- Keeps coolant out of a motor's front bearing, and stops the bearing's lock nut from backing off.
- Datum: the lock nut's front face; the shaft's tip lies ahead.
- Nut: 92 across, flat apart from four 4 mm spanner holes on radius 40.5.
- Shaft: ground seat of 68.05, running 27 ahead of the nut.
- Bracket: still bore of 94, running 17 ahead of the nut.
- Turns at up to 4,500 rpm, both ways, in coolant splash; no rubbing contact.
- A fitter must get it off without cutting it, to reach the nut. A puller can bear on the shaft's end.

Holding the nut and sealing without contact both suit a plain steel ring, shrunk on hard against the nut. It is turned from C45 hollow bar, with its bore ground to 68.

The 0.05 interference gives about 35 MPa over 1,070 mm², or some 7 kN of grip at a friction of 0.18. That needs a puller, and the ring fills the bore too well to leave an edge for claws. So it has two through threads, M5, on radius 39.5. Two rods of class 8.8 bear about 16 kN. The nut's face closes the threads behind, so they let no coolant in.

At 93.2 across, the collar turns 0.4 clear of the bracket. A groove 2 by 2 in the rim breaks the film of coolant that creeps along it. A width of 6 has room for the groove and gives the puller threads six millimetres to hold.

The model, in build123d:

```python
"""Shaft collar. Plain flinger with a drip groove, the floor of the recess round the shaft; z = 0 lies against the nut, which it keeps from backing off."""

from build123d import *

CHAMFER = 0.5
COLLAR_BORE, COLLAR_D, COLLAR_WIDTH = 68, 93.2, 6  # it sits at the root of the shaft's long shoulder, over which the nut's thread, 68.4 inside, passes
RING_PULL_THREAD = 5
DOWN = (Align.CENTER, Align.CENTER, Align.MAX)
COLLAR_GROOVE_W, COLLAR_GROOVE_DEPTH = 2, 2
COLLAR_PULL_R = 39.5
COLLAR_PULLS = [(0, side * COLLAR_PULL_R) for side in (-1, 1)]

with BuildPart() as part:
    Cylinder(COLLAR_D / 2, COLLAR_WIDTH, align=DOWN)
    Hole(COLLAR_BORE / 2)
    chamfer(part.edges().filter_by(GeomType.CIRCLE), CHAMFER)
    with BuildSketch(Plane.XZ):
        with Locations((COLLAR_D / 2, -COLLAR_WIDTH / 2)):
            Rectangle(2 * COLLAR_GROOVE_DEPTH, COLLAR_GROOVE_W)
    revolve(axis=Axis.Z, mode=Mode.SUBTRACT)
    # Threads for a puller, to change the front bearing; the nut's face shuts them
    with Locations(*COLLAR_PULLS):
        Hole(RING_PULL_THREAD / 2)

result = part.part
```
